- Holds a camera and four gearmotors at the front of a pipe crawler.
- Datum: centre line and front face; distances run rearward.
- Nose plate on the front face: M1.6 screws 12.5 mm above and below centre, 2 mm dowels at (3, 14) and (−3, −14).
- Camera: 19 mm square, from 4.5 to 13.5 mm.
- Two 3 mm lamps, 12.5 mm left and right of centre, with 3.8 mm flanges from 0 to 1 mm; their wires run rearward.
- Gearmotors, one a side, 22 mm off centre: 8 mm diameter, gearhead 10 to 27.7 mm, rear end 49.7 mm. Their gears allow ±0.15 mm lengthwise. Each pinion is 12.2 mm across, and its journal runs in the nose plate with 0.05 mm play.
- Each motor's bracket is 8 mm wide, its top 7 mm outside the motor's axis, with M2.5 threads at 13.5 and 20.5 mm.
- A 25 mm square tube with 2 mm walls starts at 28.5 mm, with M2 threads right and bottom at 36.5 and 43.5 mm.
- The controller, a board 20 mm wide and 1 mm thick, lies level on the centre line and runs from 24.5 mm back into the tube.
- 20 mm wheels turn 3.5 mm ahead of the face, their tyres from 6.4 mm either side of each motor's plane.
- Each motor gives 60 mN m. Quantity: five yearly.

The gears' ±0.15 mm lengthwise and the pinion journals' 0.05 mm play across decide the shape: camera housing and four motor units are one piece, so no joint lies between the motor seats and the nose plate's dowels. Sintered PA12 makes the pockets and bores without tooling. One jig on the front face then guides the reaming of seats and dowel holes.

Each gearhead lies in an 8.03 mm reamed seat; behind it the bore opens to 8.3 mm. Countersunk screws draw the bracket up against a 4.7 mm wide land, milled true to the seat, and fix it lengthwise. Sintered countersinks can lie 0.3 mm out, more than the gears allow, so these holes are sintered as 2 mm pilots, then drilled and countersunk in the same jig. The program draws the part finished: the file for sintering must have these pilots instead, and stock wherever the part is reamed or milled.

The units are 10 mm wide in front, which leaves 1.4 mm to each tyre and about 1 mm of wall beside the gearhead. Behind the wheels they widen to 13 mm. Feet 21 mm wide reach over the tube; they seat on its right and bottom sides and stand 0.6 mm clear of the other two. The right and bottom units have holes through the motor bay, so a driver reaches the tube's screws before the motors go in.

The part in build123d (millimetres):

```python
"""Front frame.

The origin is on the centre line, 38.5 mm behind the front face. The nose points to -y and the top to +z; right is +x, as seen from the front.
The core is the square tube. Each drive unit is drawn as for the top side.
"""

import math
from functools import cache
from build123d import *

WHEEL_D = 20
OFFSET = 22  # centre line to each axle and each motor
SLIP = 0.1  # play a side round a lamp
PRINT_PLAY = 0.25  # play a side in a pocket that is left as sintered
LEAD_IN, SEAT_LEAD_IN, CORE_LEAD_IN = 0.3, 0.15, 0.8
POCKET_R = 1  # corners of pockets
M2_CLEAR = 2.4
M2_SINK_D = 4.8
M2_SINK_HEAD = 4.48  # ISO 10642
M16 = 1.6
BELT_PITCH = 2
BELT_TEETH = 102
PULLEY_TEETH = 18
WHEELBASE = (BELT_TEETH - PULLEY_TEETH) * BELT_PITCH / 2
FRONT = -WHEELBASE / 2
PLAIN_IN = 5.5
CORE = 25
CORE_WALL = 2
CORE_R = 2.5
CORE_FRONT = -10
SKIN = CORE / 2
SEAT_SIDES, CORE_PLAY, BORE_PLAY = (1, 2), 0.6, 0.4
GUIDE = SKIN - CORE_WALL - BORE_PLAY
UNIT_W, LUG_W, UNIT_EDGE = 13, 10, 0.8
UNIT_TOP, BAY_TOP, UNIT_UNDER = 30.2, 27, 16.2
UNIT_FRONT, WAIST_Y, WAIST_L, BAY_Y, UNIT_REAR = -38.5, -23, 2, -12.5, 13.2
FOOT_W, FOOT_TOP, FOOT_FRONT, FOOT_R = 21, 15.5, -6.5, 2
FOOT_SCREWS = (-2, 5)
FOOT_SCREW_TOP = 16.5
UNIT_SCREWS = (-25, -18)
UNIT_SCREW_PROUD = 0.3
UNIT_SCREW_HEAD = 4.7
UNIT_SCREW_RIM = 0.4
UNIT_SCREW_CLEAR = 2.9
UNIT_SCREW_SINK = UNIT_SCREW_HEAD + 2 * (UNIT_SCREW_RIM - UNIT_SCREW_PROUD)
PINION_ROOM_Y, PINION_ROOM_R, PINION_ROOM_TOP = -34.6, 6.5, 27.3
MOTOR_D, MOTOR_Y, MOTOR_PLAY, SEAT_PLAY = 8, -28.5, 0.3, 0.03
GEARHEAD_L = 17.7
BRACKET_WALL = 2.5
BRACKET_L = 14
BRACKET_TOP = 7
BRACKET_H = 11
BRACKET_SLOT, BRACKET_STOP = 3, 0.2  # the slot's floor; its end stops the bracket near enough for the countersunk screws to draw it home
LAND_W, LAND_END, LAND_RAMP = UNIT_SCREW_HEAD, -15.5, 1  # the bracket bears on this land in the slot's roof, which is milled true to the gearhead's seat
NOSE_HOLES = 12.5
DOWEL_D = 2
DOWEL_L = 6
DOWEL_X = 3
DOWEL_Z = 14
DOWEL_PRESS = 0.03
CAMERA = 19
CAMERA_REAR = -25
HOUSING_REAR, ROOM, WEB_W, BOSS_L = -15, 8.9, 7, 6
CHEEK_Y, CHEEK_END = -4, 12  # guides for the controller
INSERT_L, INSERT_WALL = 3, 0.5
LAMP_FLANGE_D = 3.8
LAMP_FLANGE = 1
LAMP_SLOT_W, LAMP_SLOT_TOP, LAMP_SLOT_END = 3.4, 13.3, -19
CAMERA_LEAD_X, CAMERA_LEAD_W = -6.5, 3.5
WHEEL_ROOM_R = WHEEL_D / 2 + 0.5
FUNNEL_H = 4.5
BOARD_W = 20
BOARD_T = 1
BOARD_FRONT = -14
BOARD_PLAY = 0.3
BOARD_SLOT = BOARD_T + BOARD_PLAY
SIDES = [Rot(0, 90 * k, 0) for k in range(4)]
UP = (Align.CENTER, Align.CENTER, Align.MIN)
BACKWARD = Rot(-90, 0, 0)


def across(y):
    """The cross-section plane at y; it faces the nose."""
    return Plane.XZ.offset(-y)


def bar(width, y0, y1, z0, z1, x=0, mode=Mode.ADD):
    """A block that runs along the robot."""
    with Locations((x, (y0 + y1) / 2, (z0 + z1) / 2)):
        Box(width, y1 - y0, z1 - z0, mode=mode)


def disc(d, z0, z1, mode=Mode.ADD):
    with Locations((0, 0, z0)):
        Cylinder(d / 2, z1 - z0, align=UP, mode=mode)


def turned(*corners):
    """A solid of revolution about z from (radius, z) corners."""
    with BuildPart() as body:
        with BuildSketch(Plane.XZ):
            Polygon(*corners, align=None)
        revolve(axis=Axis.Z)
    return body.part


def on_axle(y, hand):
    """Puts a piece's z along the axle at y, from the mid-plane toward +x (hand 1) or -x (hand -1)."""
    return Pos(0, y, OFFSET) * Rot(0, 90 * hand, 0)


def square(side, radius, y0, y1):
    with BuildPart() as body:
        with BuildSketch(across(y1)):
            RectangleRounded(side, side, radius)
        extrude(amount=y1 - y0)
    return body.part


def seat(d, z0, z1):
    """A reamed hole with a lead-in at z0."""
    r, lip = d / 2, math.copysign(SEAT_LEAD_IN, z1 - z0)
    add(turned((0, z0), (r + SEAT_LEAD_IN, z0), (r, z0 + lip), (r, z1), (0, z1)), mode=Mode.SUBTRACT)


def over_core(k):
    """How far a frame's inner face lies from the centre line on side k."""
    return SKIN if k in SEAT_SIDES else SKIN + CORE_PLAY


def core_lead_in(y, k):
    """Bevels the edge of a foot that meets the core's end."""
    with Locations((0, y, over_core(k))):
        Box(CORE, CORE_LEAD_IN * math.sqrt(2), CORE_LEAD_IN * math.sqrt(2), rotation=(45, 0, 0), mode=Mode.SUBTRACT)


def board_slot(y0, y1, mouth):
    """The slot for the controller's edges, with a funnel at its mouth."""
    bar(BOARD_W + BOARD_PLAY, y0, y1, -BOARD_SLOT / 2, BOARD_SLOT / 2, mode=Mode.SUBTRACT)
    with Locations((0, mouth, 0)):
        Box(CORE - 2 * CORE_WALL, FUNNEL_H / math.sqrt(2), FUNNEL_H / math.sqrt(2), rotation=(45, 0, 0), mode=Mode.SUBTRACT)


def unit_screws(k):
    """Two bracket screws at top and bottom, one at left and right."""
    return UNIT_SCREWS[:1] if k % 2 else UNIT_SCREWS


def drive_unit(k):
    half, lug, under = UNIT_W / 2, LUG_W / 2, over_core(k)
    with BuildPart() as unit:
        with BuildSketch(Plane.XY.offset(UNIT_UNDER)):
            flank = [(lug, UNIT_FRONT), (lug, WAIST_Y), (half, WAIST_Y + WAIST_L), (half, UNIT_REAR)]
            Polygon(*flank, *[(-x, y) for x, y in reversed(flank)], align=None)
        extrude(amount=UNIT_TOP - UNIT_UNDER)
        bar(UNIT_W, BAY_Y, UNIT_REAR, BAY_TOP, UNIT_TOP, mode=Mode.SUBTRACT)
        fillet([e for e in unit.edges() if e.center().Z > BAY_TOP - SLIP and abs(e.center().X) > lug - SLIP and abs(e.tangent_at().Y) > 0.5], UNIT_EDGE)
        # Foot on the core
        bar(UNIT_W, FOOT_FRONT, UNIT_REAR, under, UNIT_UNDER)
        with BuildSketch(Plane.XY.offset(under)) as foot:
            with Locations((0, FOOT_FRONT)):
                Rectangle(FOOT_W, UNIT_REAR - FOOT_FRONT, align=(Align.CENTER, Align.MIN))
            fillet(foot.vertices().group_by(Axis.Y)[0], FOOT_R)
        extrude(amount=FOOT_TOP - under)
        core_lead_in(UNIT_REAR, k)
        # A web joins it to the camera housing, and stops against the core's end
        bar(LUG_W, UNIT_FRONT, UNIT_FRONT + BOSS_L, ROOM, UNIT_UNDER)
        bar(WEB_W, UNIT_FRONT, CORE_FRONT, ROOM, UNIT_UNDER)
        bar(WEB_W, CORE_FRONT, FOOT_FRONT, under, UNIT_UNDER)
        # The gearhead's reamed seat, the motor's bore, the bracket's slot and the pinion's room
        with Locations(Pos(0, 0, OFFSET) * BACKWARD):
            seat(MOTOR_D + SEAT_PLAY, MOTOR_Y + BRACKET_STOP, MOTOR_Y + GEARHEAD_L)
            disc(MOTOR_D + MOTOR_PLAY, MOTOR_Y + GEARHEAD_L, UNIT_REAR, Mode.SUBTRACT)
            disc(2 * PINION_ROOM_R, UNIT_FRONT, PINION_ROOM_Y, Mode.SUBTRACT)
        land, roof, land_front = OFFSET + BRACKET_TOP, OFFSET + BRACKET_TOP + PRINT_PLAY, MOTOR_Y - BRACKET_WALL
        bar(MOTOR_D + MOTOR_PLAY, UNIT_FRONT, MOTOR_Y + BRACKET_L + 0.5, OFFSET + BRACKET_SLOT, roof, mode=Mode.SUBTRACT)
        with BuildSketch(Plane.YZ):
            Polygon((land_front - LAND_RAMP, roof), (land_front, land), (LAND_END, land), (LAND_END, roof), align=None)
        extrude(amount=LAND_W / 2, both=True)
        bar(MOTOR_D + MOTOR_PLAY, UNIT_FRONT, MOTOR_Y + BRACKET_STOP, OFFSET + BRACKET_TOP - BRACKET_H - MOTOR_PLAY, OFFSET + BRACKET_SLOT, mode=Mode.SUBTRACT)
        bar(UNIT_W, UNIT_FRONT, PINION_ROOM_Y, UNIT_UNDER, PINION_ROOM_TOP, mode=Mode.SUBTRACT)
        with Locations(*[(0, y, UNIT_TOP) for y in unit_screws(k)]):
            CounterSinkHole(UNIT_SCREW_CLEAR / 2, UNIT_SCREW_SINK / 2, UNIT_TOP - OFFSET, 90)
        if k in SEAT_SIDES:  # the driver reaches the foot screws through the bay's roof
            with Locations(*[(0, y, FOOT_SCREW_TOP) for y in FOOT_SCREWS]):
                top, bottom, shank, sink, head = UNIT_TOP - FOOT_SCREW_TOP, SKIN - FOOT_SCREW_TOP, M2_CLEAR / 2, M2_SINK_D / 2, M2_SINK_HEAD / 2
                add(turned((0, top), (0, bottom), (shank, bottom), (shank, shank - head), (sink, sink - head), (sink, top)), mode=Mode.SUBTRACT)
    return unit.part


def cheek():
    """It reaches into the core and carries one edge of the controller."""
    with BuildPart() as plate:
        with BuildSketch(Plane.YZ.offset(ROOM)):
            side = [(CORE_FRONT, WEB_W / 2), (CHEEK_Y, GUIDE), (CHEEK_END, GUIDE)]
            Polygon(*side, *[(y, -z) for y, z in reversed(side)], align=None)
        extrude(amount=GUIDE - ROOM, dir=(1, 0, 0))
        chamfer([e for e in plate.edges().group_by(Axis.Y)[-1] if e.center().X > ROOM + SLIP], 2 * LEAD_IN)
    return plate.part


@cache
def make_front_frame():
    """The camera housing and the four drive units in one, so that the motors' seats and the nose plate's dowels are reamed in one jig."""
    units, guide = [side * drive_unit(k) for k, side in enumerate(SIDES)], cheek()
    with BuildPart() as frame:
        add(square(CORE, CORE_R, UNIT_FRONT, HOUSING_REAR))
        add(units)
        for side in SIDES:
            for hand in (1, -1):
                with Locations(side * on_axle(FRONT, hand)):
                    disc(2 * WHEEL_ROOM_R, PLAIN_IN, CORE, Mode.SUBTRACT)
        # Camera pocket, room for the leads, and the controller's guides
        pocket = CAMERA + 2 * PRINT_PLAY
        add(square(pocket, POCKET_R, UNIT_FRONT, CAMERA_REAR), mode=Mode.SUBTRACT)
        chamfer([e for e in frame.edges().group_by(Axis.Y)[0] if max(abs(e.center().X), abs(e.center().Z)) < pocket / 2 + SLIP], LEAD_IN)
        add(square(2 * ROOM, POCKET_R, CAMERA_REAR, HOUSING_REAR), mode=Mode.SUBTRACT)
        bar(CAMERA_LEAD_W, CAMERA_REAR, HOUSING_REAR, 0, SKIN, x=CAMERA_LEAD_X, mode=Mode.SUBTRACT)  # the slack of the camera's lead
        with Locations(*SIDES[::2]):
            add(guide)
        board_slot(BOARD_FRONT, CHEEK_END, CHEEK_END)
        # Inserts and dowels for the nose plate
        for side in SIDES[::2]:
            with Locations(side * Pos(0, UNIT_FRONT, NOSE_HOLES) * BACKWARD):
                disc(M16 + 2 * INSERT_WALL, 0, INSERT_L + 1, Mode.SUBTRACT)
            with Locations(side * Pos(DOWEL_X, UNIT_FRONT, DOWEL_Z) * BACKWARD):
                seat(DOWEL_D - DOWEL_PRESS, 0, DOWEL_L / 2)
        # The lamps' seats; their wires are laid into slots that open into the pocket
        for side in SIDES[1::2]:
            with Locations(side):
                bar(LAMP_SLOT_W, UNIT_FRONT, LAMP_SLOT_END, 0, LAMP_SLOT_TOP, mode=Mode.SUBTRACT)
            with Locations(side * Pos(0, UNIT_FRONT, NOSE_HOLES) * BACKWARD):
                disc(LAMP_FLANGE_D + 2 * SLIP, 0, LAMP_FLANGE, Mode.SUBTRACT)
    return frame.part


result = make_front_frame()
```
